A stone saw's upright slide would tip forward out of its guide without this strip, which holds back the left flange. Sideways distances count from the guide's centre line, heights from the middle of its 925 mm length. The strip is fixed to a ledge that runs from 180 to 208 mm, with seven M10 threads at 194 mm, spaced 140 mm about the middle. The ledge stands 0.05 mm proud of the flange, which lies inside 180 mm; the slide's body begins at 156.5 mm. An oil line arrives at the outer edge at +372.5 mm and must feed the flange at 166 mm. A switch strip is held on the front by two M5 screws at 171 mm, at +317.5 and +437.5 mm. In a jam with the slide right up, the flange presses with 5.7 kN on its last 350 mm. It works in grit and spray; 40 a year.

This is a long straight rubbing strip, so I saw it from C45 flat bar, 50 × 920 mm, and grind the face where the slide runs. Grinding takes a 20 mm bar to 19.5 mm.

The 50 mm width spans from the ledge's outer edge to 158 mm. That covers 22 mm of flange and clears the slide's body by 1.5 mm.

The flange pushes at about 169 mm and the strip levers on its outer edge at 208 mm, so the screws feel 5.7 × 39 / 14 = 16 kN. At least two share it, some 8 kN each, which an M10 carries easily. Their heads are countersunk 0.5 mm below the face.

Oil enters an M8 port in the edge, runs 44 mm across the strip, and leaves by a 3 mm hole onto the flange. Two M5 threads take the switch strip.

CAD program (build123d, mm):

```python
"""Left slide keeper.

x = 0 is the row of M10 screws, 194 mm left of the guide's centre line, and x runs toward that line.
y runs up from the middle of the guide's length; z = 0 is the ground face, which lies on the ledge, and z runs to the front.
"""

import math
from build123d import *

TAP_DRILL = {4: 3.3, 5: 4.2, 6: 5, 8: 6.8, 10: 8.5, 12: 10.2, 16: 14, 20: 17.5}
CLEAR = {4: 4.5, 5: 5.5, 6: 6.6, 8: 9, 10: 11, 12: 13.5, 16: 17.5, 20: 22}  # ISO 273 medium
GRIND = 0.5  # ground off each working face of a bar
SUNK = 0.5  # ISO 10642 heads lie this far under the face


def grid(xs, ys):
    return [(x, y) for x in xs for y in ys]


def both(value):
    return (-value, value)


BEAM_Z = 1625
GUIDE_OIL_V = 255
KEEPER_OIL_X = 166
GUIDE_HALF = 208
GUIDE_VS = (1045 - BEAM_Z, 1970 - BEAM_Z)
Z_KEEPER = (50, 920, 20 - GRIND)
Z_KEEPER_X = 194
Z_KEEPER_VS = [-420 + 140 * k for k in range(7)]
GUIDE_MID = sum(GUIDE_VS) / 2
CAM_X = -171
CAM_SCREW_ZS = (1825, 1945)


def left(x=0, y=0, z=0):
    return Plane((x, y, z), (0, -1, 0), (-1, 0, 0)).location


def up(z):
    return Pos(0, 0, z)


THROUGH = 300
FLIP = Rot(180, 0, 0)
CUT = Mode.SUBTRACT
HANGING = (Align.CENTER, Align.CENTER, Align.MAX)


def on(frame, points, z=0):
    """Places at these points of a frame, looking along its z."""
    return [frame * Pos(x, y, z) for x, y in points]


def under(frame, points, z=0):
    return [place * FLIP for place in on(frame, points, z)]


def block(xs, ys, zs, radius=0, mode=Mode.ADD, frame=Location()):
    """A rectangle between two x and two y, with round corners, extruded between two z."""
    with BuildSketch(Plane(frame * Pos(sum(xs) / 2, sum(ys) / 2, min(zs)))) as outline:
        Rectangle(abs(xs[1] - xs[0]), abs(ys[1] - ys[0]))
        if radius:
            fillet(outline.vertices(), radius)
    extrude(outline.sketch, abs(zs[1] - zs[0]), mode=mode)


def drill(places, diameter, depth):
    with Locations(*places):
        Cylinder(diameter / 2, depth, align=HANGING, mode=CUT)


def pierce(points, diameter):
    """Holes right through, along z."""
    with Locations(*points):
        Hole(diameter / 2, THROUGH)


def drill_blind(places, diameter, depth):
    drill(places, diameter, depth)
    with Locations(*[place * up(-depth) for place in places]):
        Cone(0, diameter / 2, diameter / 2 / math.tan(math.radians(59)), align=HANGING, mode=CUT)


def countersink(places, size):
    with Locations(*places):
        CounterSinkHole(CLEAR[size] / 2, 1.12 * size + SUNK, THROUGH, counter_sink_angle=90)


side = -1
cam_holes = CAM_SCREW_ZS

width, length, thickness = Z_KEEPER
oil_v = side * (GUIDE_MID - GUIDE_OIL_V)
port = [left(Z_KEEPER_X - GUIDE_HALF, oil_v, thickness / 2)]
with BuildPart() as keeper:
    block((Z_KEEPER_X - GUIDE_HALF, Z_KEEPER_X - GUIDE_HALF + width), both(length / 2), (0, thickness))
    countersink(on(up(thickness), grid((0,), Z_KEEPER_VS)), 10)
    drill_blind(port, TAP_DRILL[8], GUIDE_HALF - KEEPER_OIL_X + 2)
    drill(port, 8, 12)
    drill_blind(under(up(0), [(Z_KEEPER_X - KEEPER_OIL_X, oil_v)]), 3, thickness / 2)
    for z in cam_holes:
        pierce([(CAM_X + Z_KEEPER_X, z - BEAM_Z - GUIDE_MID)], 5)

result = keeper.part
```
